- Floor of a drone's rear equipment bay, reached through a hatch above.
- Stations are mm aft of the nose tip; y is from the centreline.
- It lies on two lengthwise members whose tops span y 54 to 60 on each side. A frame's rear face is at 1,486 and the engine bulkhead at 1,800.
- It carries an ignition box, 70 x 50 mm and 170 g, centred at 1,590 and held by a 20 mm strap.
- Four cable sockets, with bodies 10 mm along by 6 mm across and 14 mm deep, hang through it at 1,530 / ±30 and 1,508 / ±42. Each has a flange on top.
- A 6 mm upright panel with a 24 mm wide tab stands at 1,635 to 1,641. It supports a servo shelf.
- Loads reach 6 g, with engine vibration.
- 150 a year.

The load is small: 170 g at 6 g is 10 N. 4 mm birch plywood is enough, glued along both lengthwise members. Laser cutting makes every slot in one pass and needs no tool.

The deck is 120 mm wide, flush with the outer faces of its supports, and runs from the frame to 1,785. That leaves 15 mm free before the bulkhead, so its length never decides the fit there.

The socket slots are 10.2 x 6.2 mm, which lets the bodies drop in until their flanges seat. Two 22.2 x 4.2 mm slots just outside the box let its strap pass under the deck and pull straight down. The upright panel's tab has a slot of 24.2 x 6.2 mm. Behind it nothing stands on the deck, so a rounded 100 x 70 mm window takes out weight and leaves 25 mm of wood along each side.

The part in CadQuery (millimetres):

```python
"""Rear deck."""

import cadquery as cq

PORT, STARBOARD = -1, 1
SIDES = (PORT, STARBOARD)
SLOT_PLAY = 0.2
PLY_THIN = 4
PLY = 6
FRAME_X = (400, 836, 1246, 1480)
KEEL_Y = 54
REAR_DECK_HALF = KEEL_Y + PLY
REAR_DECK_END = 1785
REAR_DECK_WINDOW = (100, 70)
POST_X = 1635
SMALL_TAB = 24
STRAP_SLOT = (22, 4)
IGNITION_X, IGNITION = 1590, (70, 50, 28)
WING_PLUGS_AT = ((1530, 30), (1508, 42))
WING_PLUG = (10, 6, 14)

deck_start = FRAME_X[3] + PLY

result = (
    cq.Workplane("XY")
    .pushPoints([((deck_start + REAR_DECK_END) / 2, 0)])
    .rect(REAR_DECK_END - deck_start, 2 * REAR_DECK_HALF)
    .pushPoints([(x, side * y) for x, y in WING_PLUGS_AT for side in SIDES])
    .rect(WING_PLUG[0] + SLOT_PLAY, WING_PLUG[1] + SLOT_PLAY)
    .pushPoints([(IGNITION_X, side * (IGNITION[1] + STRAP_SLOT[1]) / 2) for side in SIDES])
    .rect(STRAP_SLOT[0] + SLOT_PLAY, STRAP_SLOT[1] + SLOT_PLAY)
    .pushPoints([(POST_X + PLY / 2, 0)])
    .rect(PLY + SLOT_PLAY, SMALL_TAB + SLOT_PLAY)
    .pushPoints([((POST_X + REAR_DECK_END) / 2, 0)])
    .slot2D(*REAR_DECK_WINDOW)
    .extrude(PLY_THIN)
)
```
